A spring pushes a track's idler forward. For a belt change the fitter must pull the idler back 12 mm and leave it there; in use it must be free to move 30 mm forward. Design the nut that does this.

Datum is the rear face of a fixed bronze bush, forward positive. The bush has a 16 mm bore and is 16 long. An M12 stud with a nylon locking patch, fixed to the idler, points back through its axis. In the running position the stud ends at 39 mm, and a jam nut on it starts at 105.

A 31 mm sleeve crosses 28 mm above the axis, 16 mm behind the datum, so there is no room to swing a spanner; access is from behind, between two frame plates, where about 290 mm of length is free. The spring pulls with up to 2,310 N. Mud gets in. 200 a year.

The nut is a long barrel with a head. Turned in, its head meets the bush and the stud is drawn back; backed off, the head stands 30 mm behind the bush and limits the idler's forward travel. Nothing loads the nut there, and the stud's nylon patch keeps it from turning.

The barrel is 15.95 mm, to slide in the bush, and 90 mm long. In the running position it reaches 60 mm, so 21 mm of thread is engaged. Only the front 24 mm is tapped; the rest is bored 12.5 mm to let the stud pass.

That leaves 2 mm of wall beside the thread. It is thin, but even in the bored part the pull gives only 2,310 / 77 = 30 MPa, so C45 will do.

The head is 22 mm across and clears the sleeve by 1.5 mm. A 12 mm hexagon key turns it from behind. The stud's bore cuts away the middle of the hexagon's flats, so the key bears near the corners only. The nut is turned, and the hexagon is broached.

The part in CadQuery (millimetres):

```python
"""Draw nut."""

import math
import cadquery as cq

CLEAR = {3: 3.4, 4: 4.5, 5: 5.5, 6: 6.6, 8: 9, 12: 12.5, 16: 16.5}
RUN = 0.05
PIVOT_D = 16
STUD_D = 12
DRAW_L, DRAW_HEAD, DRAW_THREAD, DRAW_KEY = 90, (22, 14), 24, 12.1


def draw_nut():
    """z = 0 is under the head. The barrel slides in the bronze bush, and is tapped at its front end only."""
    head, high = DRAW_HEAD
    barrel = (
        cq.Workplane("XY")
        .circle((PIVOT_D - RUN) / 2)
        .extrude(DRAW_L)
        .faces(">Z").edges().chamfer(0.5)
    )
    clearance = (
        cq.Workplane("XY", origin=(0, 0, -high))
        .circle(CLEAR[STUD_D] / 2)
        .extrude(high + DRAW_L - DRAW_THREAD)
    )
    thread = (
        cq.Workplane("XY", origin=(0, 0, DRAW_L - DRAW_THREAD))
        .circle(STUD_D / 2)
        .extrude(DRAW_THREAD)
    )
    key = (
        cq.Workplane("XY", origin=(0, 0, -high))
        .polygon(6, DRAW_KEY / math.cos(math.pi / 6))
        .extrude(high - 3)
    )
    return (
        cq.Workplane("XY", origin=(0, 0, -high))
        .circle(head / 2)
        .extrude(high)
        .faces("<Z").edges().chamfer(1)
        .union(barrel)
        .cut(clearance)
        .cut(thread)
        .cut(key)
    )


result = draw_nut()
```
